An electrical cabinet's door slips over its mouth with 0.8 mm of play on each side. Screws through the door's lip would bend it inward, so fill that gap where they sit.

One shim goes on each upright side wall, 10 pieces a year. On each wall two M4 threads lie 320 mm apart, 10 mm behind the cabinet's rim. The door's lip ends 8 mm behind the screws' line. The shim stays on the wall when the door is taken off, and both wall and lip are powder-coated steel. It is outdoors, in rain and dew.

The gap fixes the thickness: 0.8 mm sheet. Loose washers would also fill it, but they would fall out each time the door comes off. One strip covers both screws and has enough face to be glued to the wall.

It is 340 mm long, 10 mm past each screw. At 12 mm wide it reaches 6 mm to either side of the screws' line, so it stays behind the rim and hidden under the lip. Two 4.5 mm holes let the M4 screws pass without touching, and the corners are rounded to 2 mm.

Aluminium 5052-H32, laser-cut flat, doesn't rust where water creeps under the lip. It needs no bend and no further machining.

The part in FreeCAD (millimetres):

```python
"""Door shim."""

import FreeCAD as App
import Part
from FreeCAD import Vector

BOTH = (-1, 1)
CLEAR = {3: 3.4, 4: 4.5, 5: 5.5, 6: 6.6, 8: 9, 10: 11, 12: 13.5}  # ISO 273 medium


def pm(*values): return [s * v for v in values for s in BOTH]


DOOR_GAP = 0.8
DOOR_SCREWS = (pm(160), 166)

length = 2 * DOOR_SCREWS[0][1] + 20
shim = Part.makeBox(length, 12, DOOR_GAP, Vector(-length / 2, -6, 0))
corners = [e for e in shim.Edges if e.BoundBox.ZLength > DOOR_GAP / 2]
shim = shim.makeFillet(2, corners)

holes = [Part.makeCylinder(CLEAR[4] / 2, DOOR_GAP + 2, Vector(x, 0, -1)) for x in DOOR_SCREWS[0]]
shim = shim.cut(holes)

result = shim
Part.show(result)
```
